A 52 g toy quadcopter flies into walls at up to 2 m/s, and this part keeps the two propellers on one side of it from touching them; it must go on and come off by hand. With the origin on the ground below the craft's centre and x pointing outward, it sits on two round motor pods at (34.5, ±34), each 9.1 mm across at z 14.3, narrowing by 0.6° a side up to z 24, and standing on a 10.8 mm flange at z 14.3. Each pod has a slot with a downward-facing edge at z 18.6 that falls inward by 22°, about 57° wide and centred 25° from the x axis toward the craft's end; an arm joins the pod from inboard up to z 19, a brace runs from it to the waist, a key up to 1.3 mm wide stands out to 5.4 mm from the pod's axis up to z 23.6, 46° from the inward x direction toward the waist, a screw boss 3.4 mm wide stands out to 8 mm from that axis up to z 17.5, at 52° from the same direction, and blades 55 mm across turn above z 28.5. The propellers are pressed onto their shafts after this part is on. Nothing may reach beyond 77 mm from the centre in x or y, and 200,000 are needed a year.

The part must give in a knock of ½ x 0.052 x 2² = 0.10 J and spring open over the pods, so it is injection moulded in polypropylene. Whether it survives the wall and keeps it off the blades is still to be tested.

Two hoops, each an arc of 175°, cover the sides that a flat wall can reach. Their outer edge lies 34.6 mm from the shaft, 7.1 mm beyond the blade tips. The band is 4 mm high and about 1 mm thick, and a short bridge joins the hoops at the waist. Two spokes, up to 1.5 mm thick, carry each hoop and stay below the blades.

Each collar is an open ring, 0.9 mm thick and 0.09 mm tight on the pod. One end steps up to z 19.4 to clear the arm. A barb reaching 0.55 mm snaps under the slot's edge. Its catch slopes by 22°, which takes up tolerance and lets go under a firm pull. The propellers must be pulled off first: under the blades the part can lift less than 5 mm, and it needs 9.7 mm to clear the pods.

The part in CadQuery (millimetres):

```python
"""Guard."""

import math
import cadquery as cq

DRAFT = 1
ROTOR_X, ROTOR_Y = 34.5, 34
TRUSSES = {1: ([(13.3, 0), (33.1, 30)], [(3, 16), (23.5, 31.5)]), -1: ([(13.8, -7.8), (32.3, -30)], [(3, 11), (16, 25)])}
CAP_R = 4.55
BAND_LOW, BAND_HIGH, BAND_T, BAND_FROM, BAND_TO = (32.6, 23), (34.6, 27), 1.1, -66, 109
BRIDGE_X, BRIDGE_T = 51.2, 1.6
COLLAR_Z, COLLAR_TOP, COLLAR_T, COLLAR_FROM, COLLAR_TO, COLLAR_LIP_TO, COLLAR_LIP_Z = 14.3, 23.6, 0.9, -90, 170, 212, 19.4
COLLAR_SPRING = 0.09  # the open collar is sprung this much wider by its pod
SPOKE_ANGLES, SPOKE_T, SPOKE_BLEND = (-30, 79), 1.5, 2
SPOKE_TOP, SPOKE_TOP_R = [(4, 22.9), (10.7, 20.9), (24.5, 25.1), (34, 25.4)], 16
SPOKE_UNDER, SPOKE_UNDER_R = [(4, COLLAR_Z), (8, COLLAR_Z), (17.5, 19.6), (25, 22.1), (34, 23.2)], 10
FIN, FIN_U, FIN_T = [(37.4, 15.2), (25, 15.2), (25.1, 16.5), (26.6, 18.2), (32, 18.4), (34.2, 19.6), (35.6, 22.5), (37.4, 22.5)], 1.65, 0.95
LATCH_ANGLE, LATCH_ARC, LATCH_Z, LATCH_REACH, LATCH_PLAY, LATCH_SLOPE = 25, 50, 18.6, 0.55, 0.05, 22


def tan(degrees):
    return math.tan(math.radians(degrees))


def polar(r, degrees):
    return r * math.cos(math.radians(degrees)), r * math.sin(math.radians(degrees))


def about_z(body, degrees):
    return body.rotate((0, 0, 0), (0, 0, 1), degrees)


def turned(profile, arc=360, start=0):
    """A profile of (radius, z) turned about z."""
    return about_z(cq.Workplane("XZ").polyline(profile).close().revolve(arc, (0, 0, 0), (0, 1, 0)), start)


def rib(x0, x1, y0, y1, z0, z1, draft=DRAFT):
    """A block that has these sizes at z0 and narrows toward z1."""
    base = cq.Plane(origin=((x0 + x1) / 2, (y0 + y1) / 2, z0), xDir=(1, 0, 0), normal=(0, 0, z1 - z0))
    return cq.Workplane(base).rect(x1 - x0, y1 - y0).extrude(abs(z1 - z0), taper=draft)


def rounded(sketch, points, radius):
    """Carries a sketch on from the first of these points to the last, with the corners between them rounded."""
    for before, corner, after in zip(points, points[1:], points[2:]):
        before, corner, after = cq.Vector(*before), cq.Vector(*corner), cq.Vector(*after)
        way_in, way_out = (corner - before).normalized(), (after - corner).normalized()
        setback = radius * math.tan(way_in.getAngle(way_out) / 2)
        start, end = corner - way_in * setback, corner + way_out * setback
        sketch = sketch.lineTo(start.x, start.y).tangentArcPoint((end.x, end.y), relative=False)
    return sketch.lineTo(*points[-1])


def cap_r(z):
    return CAP_R - (z - COLLAR_Z) * tan(0.6)


def catch_face(inward, play=0):
    """A point of the guard's catch, which slopes so that it takes up tolerance and lets go under a firm pull"""
    return cap_r(LATCH_Z) - inward, LATCH_Z - play - inward * tan(LATCH_SLOPE)


def collar_bore():
    return turned([(0, COLLAR_Z - 1), (CAP_R + 0.25, COLLAR_Z - 1), (CAP_R + 0.25, COLLAR_Z), (cap_r(COLLAR_Z + 0.5) - COLLAR_SPRING / 2, COLLAR_Z + 0.5), (cap_r(COLLAR_TOP) - COLLAR_SPRING / 2, COLLAR_TOP), (0, COLLAR_TOP)])


def arm_notch():
    """Where the end of the collar steps over the arm."""
    return about_z(rib(0, CAP_R + 2, 0, CAP_R + 1, COLLAR_Z - 1, COLLAR_LIP_Z), COLLAR_TO)


def over_barb():
    """The steel that comes down the collar's bore to form the catch of its barb."""
    r = cap_r(LATCH_Z)
    return turned([catch_face(LATCH_REACH + 0.2, LATCH_PLAY), catch_face(-0.02, LATCH_PLAY), (r + 0.1, COLLAR_TOP + 0.5), (r - LATCH_REACH - 0.6, COLLAR_TOP + 0.5)], LATCH_ARC + 4, LATCH_ANGLE - LATCH_ARC / 2 - 2)


def make_fin():
    """Along the outer side of the brace at the +y end, about the pod's axis."""
    (x0, y0), (x1, y1) = TRUSSES[1][0]
    fin = (
        cq.Workplane("XZ")
        .polyline(FIN)
        .close()
        .extrude(FIN_T)
        .intersect(rib(0, 2 * FIN[0][0], -FIN_T, 0, FIN[0][1], COLLAR_TOP, 0.6))
        .translate((0, -FIN_U, 0))
    )
    return about_z(fin, math.degrees(math.atan2(y1 - y0, x1 - x0))).translate((x0 - ROTOR_X, y0 - ROTOR_Y, 0))


def spoke_plan():
    """A spoke seen from above: it thins upward, and blends into the collar."""
    outlines = []
    for z in (COLLAR_Z - 0.5, BAND_HIGH[1]):
        half = SPOKE_T / 2 - (z - COLLAR_Z + 0.5) * tan(0.9)
        collar_r = cap_r(z) + COLLAR_T - 0.1
        root = math.sqrt((collar_r + SPOKE_BLEND) ** 2 - (half + SPOKE_BLEND) ** 2)
        lean = math.degrees(math.atan2(half + SPOKE_BLEND, root))
        start_x, start_y = polar(collar_r, lean)
        mid_x, mid_y = polar(SPOKE_BLEND, (180 + lean + 270) / 2)
        mid_x, mid_y = root + mid_x, half + SPOKE_BLEND + mid_y
        outlines.append(
            cq.Workplane("XY", origin=(0, 0, z))
            .moveTo(0, 0)
            .lineTo(start_x, -start_y)
            .threePointArc((mid_x, -mid_y), (root, -half))
            .lineTo(2 * BAND_HIGH[0], -half)
            .lineTo(2 * BAND_HIGH[0], half)
            .lineTo(root, half)
            .threePointArc((mid_x, mid_y), (start_x, start_y))
            .close()
            .val()
        )
    return cq.Workplane(obj=cq.Solid.makeLoft(outlines, True))


def make_guard():
    """Two open hoops, each on a collar with two spokes and a fin, bridged at the waist."""
    (low_r, low_z), (high_r, high_z) = BAND_LOW, BAND_HIGH

    spoke = rounded(cq.Workplane("XZ").moveTo(*SPOKE_TOP[0]), SPOKE_TOP, SPOKE_TOP_R).lineTo(*SPOKE_UNDER[-1])
    spoke = (
        rounded(spoke, SPOKE_UNDER[::-1], SPOKE_UNDER_R)
        .close()
        .extrude(SPOKE_T + SPOKE_BLEND, both=True)
        .intersect(spoke_plan())
        .intersect(turned([(0, 0), (low_r - BAND_T / 2, 0), (low_r - BAND_T / 2, low_z), (high_r - BAND_T / 2, high_z), (0, high_z)]))
    )

    hoop = turned([(low_r - BAND_T, low_z), BAND_LOW, BAND_HIGH, (high_r - BAND_T, high_z)], BAND_TO - BAND_FROM, BAND_FROM)
    # The top edge sweeps down to both tips
    for angle, way, run in ((BAND_TO, -1, 11), (BAND_FROM, 1, 3.6)):
        plane = cq.Plane(origin=(*polar(low_r - 5, angle), 0), xDir=(*polar(1, angle + 90), 0), normal=(*polar(1, angle), 0))
        edge = [(-way * 0.5, low_z + 0.7), (way * 1.8, high_z - 1.2), (way * run, high_z + 0.1)]
        hoop = hoop.cut(
            rounded(cq.Workplane(plane).moveTo(*edge[0]), edge, run / 2)
            .lineTo(way * run, high_z + 1)
            .lineTo(-way * 0.5, high_z + 1)
            .close()
            .extrude(10)
        )
    for angle in SPOKE_ANGLES:
        hoop = hoop.union(about_z(spoke, angle))
    collar = turned([(1, COLLAR_Z), (CAP_R + COLLAR_T, COLLAR_Z), (cap_r(COLLAR_TOP) + COLLAR_T, COLLAR_TOP), (1, COLLAR_TOP)], COLLAR_LIP_TO - COLLAR_FROM, COLLAR_FROM)
    hoop = hoop.union(collar).cut(arm_notch()).union(make_fin()).cut(collar_bore()).cut(over_barb())
    root, tip = catch_face(-0.2, LATCH_PLAY), catch_face(LATCH_REACH, LATCH_PLAY)
    hoop = hoop.union(turned([(root[0], tip[1] - 2), (tip[0], tip[1] - 0.4), tip, root], LATCH_ARC, LATCH_ANGLE - LATCH_ARC / 2))
    hoop = hoop.translate((ROTOR_X, ROTOR_Y, 0))

    bridge = rib(BRIDGE_X - BRIDGE_T / 2, BRIDGE_X + BRIDGE_T / 2, -9, 9, high_z, low_z + 0.3)
    inside = turned([(0, low_z - 1), (low_r - BAND_T / 2, low_z - 1), (low_r - BAND_T / 2, low_z), (high_r - BAND_T / 2, high_z), (0, high_z)])
    for k in (1, -1):
        bridge = bridge.cut(inside.translate((ROTOR_X, k * ROTOR_Y, 0)))

    return hoop.union(hoop.mirror("XZ")).union(bridge)


result = make_guard()
```
